- Two of these side plates hold and guard the camera at a quadcopter's nose.
- Places are (y, z): y rearward from the middle of the machine, z up from the ground.
- Bay floor: 2 mm thick, top at z = 8.5. Its tab, 6 mm long and 2 mm wide, enters the plate sideways at y = -34. The floor widens behind y = -26.
- Lid: 2 mm thick, underside at z = 30.5, front edge at y = -36, with a 6.3 × 2.3 mm slot centred at y = -20.5. Standoffs of 22 mm set its height, and screws at y = -29 pull it down.
- Cross standoffs, 4.5 mm across with M2 ends, at (-66.5, 8) and (-55.5, 35.5).
- Camera: M2 side screw at (-49, 19.5), tilted by hand and held by friction.
- Load: up to 6 N down from the lid in a hard landing. The plates must not rattle.
- Needed: 800 a year, one shape for both sides.

Rattle is the main risk, because sheet thickness and routing both vary. The floor slot therefore has 0.3 mm of play, and the clamping is done by height. From the slot's ceiling to the shoulder under the lid is 22.1 mm, against standoffs of 22 mm, so the lid's screws nip the plate. A tab 1.7 mm high locates the lid and stays below its top face.

I rout the plate from 2 mm phenolic laminate. It is flat and has no hand, so one shape serves both sides.

The nose is a 42 mm arc that keeps 3.5 mm of material round the centres of the cross standoffs. A large window saves weight and gives access to the camera. From its rear edge a lug reaches in to the camera screw, with 1.6 mm of wall round a 2.2 mm hole. A second window lightens the back. Slot and tab corners are relieved for the cutter.

The model, in OpenSCAD:

```openscad
// Cage plate. Drawn flat: its x is the frame's y, and its y the frame's z.

$fn = 96;

TOP_T = 2;
CAGE_T = 2;
ARM_T = 6;
DECK_T = 2;
BAY_H = 22;
ARM_Z = 2.5;
BAY_Z = ARM_Z + ARM_T;  // top of the bay floor
TOP_Z = BAY_Z + BAY_H;
M2_CLEAR = 2.2;
TAB_L = 6;
TAB_LEAD = 0.4;
SLOT_PLAY = 0.3;  // the play outlasts sheet and router tolerance together; the top screws clamp the cage
RELIEF_R = 0.8;  // dog-bones in the corners of slots and tabs
RELIEF_INSET = 0.52;
WINDOW_R = 3;
DECK_SHOULDER_Y = -26;
CHIN = [-66.5, 8];
BROW = [-55.5, 35.5];
CAGE_RIM = 3.5;
NOSE_R = 42;
HEEL = 3;
NAPE_Y = -37;
CAGE_WAIST_Z = 20;
CAGE_BACK_Y = -15;
CAGE_BACK_H = 4;
CAGE_BLEND = 2;
CAGE_WINDOW = [[-63.5, 13], [-54, 11], [-45.5, 16], [-45.5, 26], [-57, 31.5], [-62, 25]];
CAGE_WINDOW_R = 4.5;
NUB = [-49.5, 13.5];  // on the window's sill
NUB_R = 1.2;
BACK_WINDOW_AT = [-34.5, 18];
BACK_WINDOW = [10, 12];
CAMERA_PIVOT = [-49, 19.5];  // M2 side screw; a 14 mm lens of any length clears both standoffs from 0 to 35 degrees up
LUG_R = 2.7;
DECK_TAB_Y = -34;
TOP_TAB_Y = -20.5;
CAGE_NIP = 0.1;  // the cage plates are this much taller than the standoffs, so that the two front screws clamp them between floor and top plate

eps = 0.01;
ARC_STEPS = 48;

keel = CHIN[1] - CAGE_RIM;
back_y = DECK_SHOULDER_Y - SLOT_PLAY / 2;
ceiling = BAY_Z - CAGE_NIP / 2;
shoulder = TOP_Z + CAGE_NIP / 2;
nape = [NAPE_Y, shoulder];
to_nape = nape - BROW;
crown_angle = atan2(to_nape[1], to_nape[0]) + acos(CAGE_RIM / norm(to_nape));
crown = BROW + CAGE_RIM * [cos(crown_angle), sin(crown_angle)];

// The nose keeps one rim's width outside an arc through both cross standoffs
spine_r = NOSE_R - CAGE_RIM;
spine = BROW - CHIN;
nose_angle = atan2(spine[1], spine[0]) + 90;
nose_half = asin(norm(spine) / 2 / spine_r);
nose_centre = (CHIN + BROW) / 2 - spine_r * cos(nose_half) * [cos(nose_angle), sin(nose_angle)];

// Points along an arc, without its last one
function arc(centre, r, from, to) = [
    for (i = [0 : ARC_STEPS - 1])
        let (a = from + (to - from) * i / ARC_STEPS)
        centre + r * [cos(a), sin(a)]
];

// A slot for a tab of this section, with its play and a dog-bone at each corner.
module tab_slot(along_x, along_y) {
    size = [along_x + SLOT_PLAY, along_y + SLOT_PLAY];
    square(size, center = true);
    for (x = [-1, 1], y = [-1, 1])
        translate([x * (size[0] / 2 - RELIEF_INSET), y * (size[1] / 2 - RELIEF_INSET)])
            circle(RELIEF_R);
}

module outline() {
    offset(r = CAGE_BLEND) offset(delta = -CAGE_BLEND)
        offset(r = -CAGE_BLEND) offset(delta = CAGE_BLEND)
            polygon(concat(
                arc(CHIN, CAGE_RIM, 270, nose_angle + nose_half),
                arc(nose_centre, NOSE_R, nose_angle + nose_half, nose_angle - nose_half),
                arc(BROW, CAGE_RIM, nose_angle - nose_half, crown_angle),
                [
                    crown,
                    nape,
                    [CAGE_BACK_Y, shoulder],
                    [CAGE_BACK_Y, TOP_Z - CAGE_BACK_H],
                    [back_y, CAGE_WAIST_Z],
                    [back_y, keel + HEEL],
                    [back_y - HEEL, keel]
                ]
            ));
    // The top back corner stays sharp
    translate([CAGE_BACK_Y - CAGE_BLEND, shoulder - CAGE_BLEND])
        square(CAGE_BLEND);
}

module top_tab() {
    h = TOP_T - SLOT_PLAY;
    translate([TOP_TAB_Y, shoulder])
        polygon([
            [-TAB_L / 2, -eps],
            [TAB_L / 2, -eps],
            [TAB_L / 2, h - TAB_LEAD],
            [TAB_L / 2 - TAB_LEAD, h],
            [-TAB_L / 2 + TAB_LEAD, h],
            [-TAB_L / 2, h - TAB_LEAD]
        ]);
}

module side() {
    difference() {
        union() {
            outline();
            // Tab into the top plate
            top_tab();
        }
        for (end = [-1, 1])
            translate([TOP_TAB_Y + end * (TAB_L / 2 + RELIEF_INSET), shoulder + RELIEF_INSET])
                circle(RELIEF_R);
        // Slot for the floor's tab, on which its ceiling stands
        translate([DECK_TAB_Y, ceiling - (DECK_T + SLOT_PLAY) / 2])
            tab_slot(TAB_L, DECK_T);
    }
}

module camera_window() {
    // In and out again: this rounds the roots of nub and lug for the cutter
    offset(r = RELIEF_R) offset(r = -RELIEF_R)
        difference() {
            offset(r = CAGE_WINDOW_R) offset(delta = -CAGE_WINDOW_R)
                polygon(CAGE_WINDOW);
            translate(NUB)
                circle(NUB_R);
            translate(CAMERA_PIVOT)
                hull()
                    for (x = [0, 2 * LUG_R])
                        translate([x, 0])
                            circle(LUG_R);
        }
}

module back_window() {
    translate(BACK_WINDOW_AT)
        offset(r = WINDOW_R)
            square([BACK_WINDOW[0] - 2 * WINDOW_R, BACK_WINDOW[1] - 2 * WINDOW_R], center = true);
}

linear_extrude(height = CAGE_T)
    difference() {
        side();
        camera_window();
        back_window();
        for (p = [CHIN, BROW, CAMERA_PIVOT])
            translate(p)
                circle(M2_CLEAR / 2);
    }
```
